Design the cushion between a wearer's waist and the stiff belt of an arm support. From the middle of the back, the belt's outer face runs 14 mm straight, round 90 mm radius for 50°, 88 mm straight, round 110 mm radius for 76°, then 20 mm straight, the same on both sides. The belt is 126 mm high. Its stiff sheet is 112 mm high, starts 7 mm above the belt's lower edge and ends 12 mm past the second bend. Nut heads reach 5.8 mm inward from the outer face, and a 0.5 mm cloth lining starts at 6 mm. The cushion's lower edge sits 2 mm above the belt's. Each hip brings down about 35 N. Waists run from 60 to 100 cm, outdoors, with sweat and washing. We need 500 a year.

The cushion has to spread hard nut heads and cover the edges of the stiff sheet, yet bend to many waists. I use EVA foam sheet, die-cut as a plain strip and laid round the waist, so it needs no mould.

It is 8 mm thick and starts 6.5 mm inside the belt's outer face, just behind the lining. At 134 mm high it reaches 17 mm above the stiff sheet and 5 mm below it, so neither edge meets the body. Each end runs on about 46 mm past the sheet, round toward the front.

That makes the strip 722 mm long. On a 60 cm waist the ends lap by about 94 mm, which I accept so that larger waists stay padded past the sheet's ends.

The model, in CadQuery:

```python
"""Belt foam, bent as worn. z = 0 is its mid-height, 69 mm above the belt's lower edge; the belt's outer face at the middle of the back is at x = 145, and the front is toward -x."""

import math
import cadquery as cq

BELT_BACK_X, BELT_BACK_HALF = 145, 14
CORNER_R, HIP_ANGLE, HIP_FLAT = 90, 50, 88
FLANK_R, END_ANGLE, END_FLAT = 110, 126, 20
FRONT_R = 90
SHELL_T = 1
STIFFENER_T = 1
TAPE_T = 4
PAD_H = 138
PAD_END_ANGLE = 146
PAD_FOAM_T, LINING_T, LINING_EDGE = 8, 0.5, 4


def sin(degrees):
    return math.sin(math.radians(degrees))


def cos(degrees):
    return math.cos(math.radians(degrees))


def on_belt(centre, angle, radius, on=0):
    """A place on the left half of the belt: round a centre from the back, then straight on toward the front."""
    return centre[0] + radius * cos(angle) - on * sin(angle), centre[1] - radius * sin(angle) - on * cos(angle)


CORNER = (BELT_BACK_X - CORNER_R, -BELT_BACK_HALF)
FLANK = on_belt(CORNER, HIP_ANGLE, CORNER_R - FLANK_R, HIP_FLAT)
FRONT = on_belt(FLANK, END_ANGLE, FLANK_R - FRONT_R, END_FLAT)
PAD_DEPTH = SHELL_T + STIFFENER_T + TAPE_T + LINING_T + PAD_FOAM_T / 2

thickness = PAD_FOAM_T
width = PAD_H - LINING_EDGE
end_flat = PAD_FOAM_T + 2

# Depths of the foam's two faces below the belt's outer face
outer = PAD_DEPTH - thickness / 2
inner = PAD_DEPTH + thickness / 2

# Middle angles of the arcs
corner_mid = HIP_ANGLE / 2
flank_mid = (HIP_ANGLE + END_ANGLE) / 2
front_mid = (END_ANGLE + PAD_END_ANGLE) / 2

left_half = (
    cq.Workplane("XY")
    # outer face, from the middle of the back to the left end
    .moveTo(BELT_BACK_X - outer, 0)
    .lineTo(*on_belt(CORNER, 0, CORNER_R - outer))
    .threePointArc(on_belt(CORNER, corner_mid, CORNER_R - outer), on_belt(CORNER, HIP_ANGLE, CORNER_R - outer))
    .lineTo(*on_belt(FLANK, HIP_ANGLE, FLANK_R - outer))
    .threePointArc(on_belt(FLANK, flank_mid, FLANK_R - outer), on_belt(FLANK, END_ANGLE, FLANK_R - outer))
    .lineTo(*on_belt(FRONT, END_ANGLE, FRONT_R - outer))
    .threePointArc(on_belt(FRONT, front_mid, FRONT_R - outer), on_belt(FRONT, PAD_END_ANGLE, FRONT_R - outer))
    .lineTo(*on_belt(FRONT, PAD_END_ANGLE, FRONT_R - outer, end_flat))
    # inner face, back again
    .lineTo(*on_belt(FRONT, PAD_END_ANGLE, FRONT_R - inner, end_flat))
    .lineTo(*on_belt(FRONT, PAD_END_ANGLE, FRONT_R - inner))
    .threePointArc(on_belt(FRONT, front_mid, FRONT_R - inner), on_belt(FRONT, END_ANGLE, FRONT_R - inner))
    .lineTo(*on_belt(FLANK, END_ANGLE, FLANK_R - inner))
    .threePointArc(on_belt(FLANK, flank_mid, FLANK_R - inner), on_belt(FLANK, HIP_ANGLE, FLANK_R - inner))
    .lineTo(*on_belt(CORNER, HIP_ANGLE, CORNER_R - inner))
    .threePointArc(on_belt(CORNER, corner_mid, CORNER_R - inner), on_belt(CORNER, 0, CORNER_R - inner))
    .lineTo(BELT_BACK_X - inner, 0)
    .close()
    .extrude(width / 2, both=True)
)

result = left_half.union(left_half.mirror("XZ"))
```
